Inside a pipe wrench's head, a threaded shank 40 mm deep and 19 mm thick slides and rocks 2.5° each way, and this part must centre it. Distances run from the adjusting nut's middle toward the jaws, and sideways from the shank's axis. The front wall has a land from 22 to 37 mm, sloping from 21.6 to 22.2 mm off the axis; beyond it the wall drops to 27 mm off (23 mm at a rib 64 mm out), up to a shoulder at 103 mm. Behind the shank, the roof is 34 mm off, beginning at a step at 37.5 mm. One cheek is 13.5 mm from mid-plane beyond 46 mm out, the other 10.5.

A coil, 12 mm outside and 8 inside, presses forward from the roof with 119 N at 54 mm. The part carries it, balances it about a point 23 mm out, and passes 8 kN of side thrust from the thread to the land. It goes in by hand from the jaw end, coil included, and must not travel with the shank. Yearly need: 10,000.

The coil's moment is 119 N × 31 mm = 3.7 N·m. A tongue ending 78 mm from the rocking point balances it with 47 N. I make tongue, foot and coil pad as one stamping in 1.2 mm spring steel, joined by an 8 mm strap that passes the shank in the deeper cheek.

The leaf is 14.2 mm wide. At full rock the tongue carries about 93 N; over 35 mm that is some 950 MPa at the knee, so the strip must be hard. Bend radii are 4.8 mm, four thicknesses. The flat foot spreads the side thrust over the land.

The toe and both ends of the pad turn away from the thread, so no edge can drop into a groove. The pad's legs also work as stops: the short one against the step, the long one against the roof at 2.5°. A 1.2 mm high embossed boss centres the coil. The tongue springs out behind the shoulder and locks the part in.

CAD program (CadQuery, mm):

```python
"""Spring guide. The leaf lies on Z = 0 along X, and the strap leaves it along Y.
X = 0 is the nut's middle, with the jaws toward -X; Y = 0 is the mid-plane, with the deeper cheek toward +Y; the shank's axis is at Z = GUIDE_Y."""

import math
import cadquery as cq

THREAD_D = 40
STRIP_T, BEND_R, GUIDE_PLAY, LEAF_NEAR, LEAF_FAR = 1.2, 4.8, 0.15, 5.2, 9  # the leaf's edges, from the mid-plane
TOE_X, TOE_L, TOE_ANGLE = -21.3, 3, 30  # turned down, so that the thread rides on to the foot
KNEE_X = -66
TONGUE_L = 35
TONGUE_ANGLE = 9
STRAP_X, STRAP_W, STRAP_Z, STRAP_ROOT = -54, 8, 12.8, 1.5  # it passes beside the shank's flat and carries the pad
PAD_FROM, PAD_TO, LONG_LEG, SHORT_LEG = -88, -39, 11, 8.5  # its ends turn up from the thread, as stops for the rock and for the guide
BOSS_D, BOSS_H = 5.6, 1.2  # embossed in the pad, inside the coil's end turn
GUIDE_Y, OUTER_R, LEAF_W = THREAD_D / 2 + GUIDE_PLAY + STRIP_T, BEND_R + STRIP_T, LEAF_NEAR + LEAF_FAR
PAD_Y = 2 * GUIDE_Y - STRIP_T
TONGUE_TIP = (KNEE_X - TONGUE_L * math.cos(math.radians(TONGUE_ANGLE)), -TONGUE_L * math.sin(math.radians(TONGUE_ANGLE)), 0)
TOE_TIP = (TOE_X + TOE_L * math.cos(math.radians(TOE_ANGLE)), -TOE_L * math.sin(math.radians(TOE_ANGLE)), 0)
LEAF_LINE = [TONGUE_TIP, (KNEE_X, 0, BEND_R), (TOE_X, 0, BEND_R), TOE_TIP]
STRAP_LINE = [(0, 0, 0), (STRAP_Z, 0, OUTER_R), (STRAP_Z, 2 * GUIDE_Y, OUTER_R), (0, 2 * GUIDE_Y, 0)]
PAD_LINE = [(PAD_FROM, PAD_Y + LONG_LEG, 0), (PAD_FROM, PAD_Y, OUTER_R), (PAD_TO, PAD_Y, OUTER_R), (PAD_TO, PAD_Y + SHORT_LEG, 0)]


def rounded(plane, corners):
    """Profile of a strip: straight lines with rounded corners, and the thickness to their left."""
    points = [cq.Vector(x, y, 0) for x, y, _ in corners]
    runs = [(b - a).normalized() for a, b in zip(points, points[1:])]
    bends = [c[2] * math.tan(u.getAngle(v) / 2) for c, u, v in zip(corners[1:-1], runs, runs[1:])]
    setbacks = [0, *bends, 0]
    line, back = [], []
    for i, run in enumerate(runs):
        left = cq.Vector(-run.y, run.x, 0) * STRIP_T
        for p in (points[i] + run * setbacks[i], points[i + 1] - run * setbacks[i + 1]):
            line.append((p.x, p.y))
            back.insert(0, ((p + left).x, (p + left).y))

    profile = cq.Workplane(plane).moveTo(*line[0])
    for side in (line, back):
        if side is back:
            profile = profile.lineTo(*back[0])
        profile = profile.lineTo(*side[1])
        for start, end in zip(side[2::2], side[3::2]):
            profile = profile.tangentArcPoint(start, relative=False).lineTo(*end)
    return profile.close()


lengthwise = cq.Plane.named("XZ", (0, LEAF_NEAR, 0))
across = cq.Plane.named("YZ", (STRAP_X - STRAP_W / 2, 0, 0))

leaf = rounded(lengthwise, LEAF_LINE).extrude(LEAF_W)
strap = rounded(across, STRAP_LINE).extrude(STRAP_W)
pad = rounded(lengthwise, PAD_LINE).extrude(LEAF_W)
guide = leaf.union(strap).union(pad)

roots = cq.selectors.BoxSelector(
    (STRAP_X - STRAP_W / 2 - 0.1, LEAF_NEAR - 0.1, -0.1),
    (STRAP_X + STRAP_W / 2 + 0.1, LEAF_NEAR + 0.1, 2 * GUIDE_Y + 0.1),
)
guide = guide.edges("|Z").edges(roots).fillet(STRAP_ROOT)

# the boss, and its hollow
boss = cq.Solid.makeCone(BOSS_D / 2 + BOSS_H, BOSS_D / 2, BOSS_H, pnt=cq.Vector(STRAP_X, 0, PAD_Y + STRIP_T))
hollow = cq.Solid.makeCone(BOSS_D / 2 + BOSS_H, BOSS_D / 2, BOSS_H, pnt=cq.Vector(STRAP_X, 0, PAD_Y))
guide = guide.union(cq.Workplane(obj=boss)).cut(cq.Workplane(obj=hollow))

result = guide
```
